- Measures the way of a scanner round a steel axle. A sensor behind it reads a magnet that turns with it.
- Datum: the wheel's front face.
- Tyre: an O-ring of 21 mm bore and 2 mm cord. It's pressed on the axle with 3 to 4 N, gives about 0.5 mm and must then roll at 25 mm. No metal may touch the axle.
- Two 686 bearings (6 mm bore, 5 mm wide, inner ring 8.2 mm across) sit side by side from 10 to 20 mm behind the datum. A DIN 471 circlip holds them.
- The housing's front is at 9 mm; its opening is 10 mm.
- Magnet: 4 x 2 mm, glued in flush at 22 mm.
- Water and dust; 25 pieces a year.

Tyre seat, bearing seat and magnet pocket must share one axis, or the count wavers over each turn. Disc and shaft are therefore one piece, turned in one chucking. 7075 is light and non-magnetic, and strong enough for the thin wall round the magnet. It's anodised.

The groove's floor is 22 mm, which stretches the O-ring by about 5% so that it grips. Its free diameter is 26 mm, and pressed in by 0.5 mm it rolls at 25 mm. The disc's rim is 24 mm and so stays 0.5 mm off the axle.

The disc is 7 mm thick and ends 2 mm before the housing. An 8 mm hub bridges the gap, passes the 10 mm opening and bears only on the inner ring.

The 6 mm shaft ends 2 mm past the bearings. Its pocket of 4.1 x 2 mm lies under the circlip's groove, where the wall is 0.8 mm, the weakest place.

The model, in build123d:

```python
"""Encoder wheel."""

from build123d import *

LEAD_IN = 0.3
CLIP = {  # DIN 471: groove diameter, groove width, thickness, lug, back, gap
    8: (7.6, 0.9, 0.8, 3.2, 1.5, 1.8),
    6: (5.7, 0.8, 0.7, 2.7, 1.3, 1.5),
}
BEARING = {688: (8, 10.6, 11, 16, 5), 686: (6, 8.2, 8.6, 13, 5)}  # ISO 15: bore, inner ring, outer ring's bore, outside, width
EDGE_BREAK = 0.5
TYRE_BORE, TYRE_CORD = 22, 2
HOUSING_FRONT, HOUSING_BACK = -17, 6.5
HOUSING_T = HOUSING_BACK - HOUSING_FRONT
RELIEF = 1
LIP_T = 1
BEARINGS_TOP = HOUSING_T - RELIEF - LIP_T
DISC_D, DISC_T, DISC_FACE, DISC_HUB_D = 24, 7, -25, 8
DISC_SHOULDER = HOUSING_BACK - BEARINGS_TOP - DISC_FACE  # from the wheel's face to the first bearing
DISC_CLIP = DISC_SHOULDER + 2 * BEARING[686][4]
MAGNET_POCKET = 4.1
MAGNET_T = 2
SHAFT_TAIL = 2
DOWN = (Align.CENTER, Align.CENTER, Align.MAX)


def bore(d, depth):
    Cylinder(d / 2, depth, align=DOWN, mode=Mode.SUBTRACT)


def half_section(points):
    """The section of a turned piece from its (radius, z) corners."""
    with BuildSketch(Plane.XZ) as section:
        Polygon(*points, align=None)
    return section.sketch


r, hub, shaft, (groove, width, *_) = DISC_D / 2, DISC_HUB_D / 2, BEARING[686][0] / 2, CLIP[6]
near, far, end = (DISC_T - TYRE_CORD) / 2, (DISC_T + TYRE_CORD) / 2, DISC_CLIP + SHAFT_TAIL
corners = [(0, 0), (r - EDGE_BREAK, 0), (r, EDGE_BREAK), (r, near), (TYRE_BORE / 2, near), (TYRE_BORE / 2, far), (r, far), (r, DISC_T - EDGE_BREAK), (r - EDGE_BREAK, DISC_T),
           (hub, DISC_T), (hub, DISC_SHOULDER), (shaft, DISC_SHOULDER), (shaft, DISC_CLIP), (groove / 2, DISC_CLIP), (groove / 2, DISC_CLIP + width), (shaft, DISC_CLIP + width),
           (shaft, end - LEAD_IN), (shaft - LEAD_IN, end), (0, end)]
with BuildPart() as wheel:
    revolve(half_section(corners), Axis.Z)
    with Locations((0, 0, end)):
        bore(MAGNET_POCKET, MAGNET_T)

result = wheel.part
```
